Between the wet side of a wafer coating module and the electrical box hinged in front of it stands a wall that covers the box's open back and keeps drips of resist and PGMEA out of the gap. From the middle of the floor plate's lower front edge, it meets M4 threads in the plate at x 0, ±135 and ±270 mm, 5 mm up, and in two end posts at x ±332.5 mm, 65 and 135 mm up on both sides and also 195 mm up on the right; the shut box is 680 mm wide and 260 mm high, and its rim stands 15 mm ahead of the plate, with screw heads 3.2 mm proud of it. A supply chain and hoses pass at the upper left, beyond x −312 mm and above 180 mm, where the hoses lean on the wall's edge through a clip-on trim; 200 walls are needed a year.

This is a splash wall with one awkward corner, so I cut and bend it from 1.5 mm stainless 304, which resist and PGMEA don't attack. It is 680 mm wide and ends 257 mm up, 3 mm below the box's top.

The top edge is bent forward into an 11 mm flange that roofs the gap to the box. It stops 4 mm short of the box's rim and so clears the screw heads there by 0.8 mm. The flange also stiffens the upper edge, which no screw holds between the posts.

At the upper left a notch 28 mm wide and 77 mm high lets the chain and hoses through, flange included. Its inner corner has a 6 mm radius, so that the trim can follow the edge round without a kink where the hoses lean. Ten 4.5 mm holes take the M4 screws.

CAD program (OpenSCAD, mm):

```openscad
// Front wall.

$fn = 96;

eps = 0.01;
CLEAR_M4 = 4.5;
HALF = 340;
FLOOR = 5;  // underside of base and box
BASE_T = 10;
PANEL_T = 1.5;
WALL_TOP = 262;
WALL_ROOF = 11;
WALL_NOTCH = [-312, 185];  // the supply chain passes left of and above this corner
WALL_NOTCH_R = 6;
POST_T = 15;
POST_X = HALF - POST_T / 2;
EDGE_Z = FLOOR + BASE_T / 2;

// screw places, as x and z
WALL_BASE_SCREWS = [for (k = [-2:2]) [k * 135, EDGE_Z]];
WALL_POST_SCREWS = [
    for (z = [70, 140]) [-POST_X, z],
    for (z = [70, 140, 200]) [POST_X, z]
];

function arc(centre, r, from, to, steps = 24) =
    [for (k = [0:steps])
        let (a = from + (to - from) * k / steps)
        centre + r * [cos(a), sin(a)]];

// Section of the bent sheet, as y and z; the inside radius is the thickness.
module wall_section() {
    bend = [-2 * PANEL_T, WALL_TOP - 2 * PANEL_T];
    polygon(concat(
        [[0, FLOOR]],
        arc(bend, 2 * PANEL_T, 0, 90),
        [[-WALL_ROOF, WALL_TOP], [-WALL_ROOF, WALL_TOP - PANEL_T]],
        arc(bend, PANEL_T, 90, 0),
        [[-PANEL_T, FLOOR]]
    ));
}

module notch() {
    low = [-HALF - 10, WALL_NOTCH[1]];
    high = [WALL_NOTCH[0], WALL_TOP + 10];
    translate([0, 1, 0])
        rotate([90, 0, 0])
            linear_extrude(16)
                offset(r = WALL_NOTCH_R)
                    offset(delta = -WALL_NOTCH_R)
                        translate(low)
                            square(high - low);
}

module wall_screws() {
    for (p = concat(WALL_BASE_SCREWS, WALL_POST_SCREWS))
        translate([p[0], eps, p[1]])
            rotate([90, 0, 0])
                cylinder(d = CLEAR_M4, h = PANEL_T + 2 * eps);
}

difference() {
    // the flange roofs the gap to the box
    rotate([90, 0, 90])
        linear_extrude(2 * HALF, center = true)
            wall_section();
    notch();
    wall_screws();
}
```
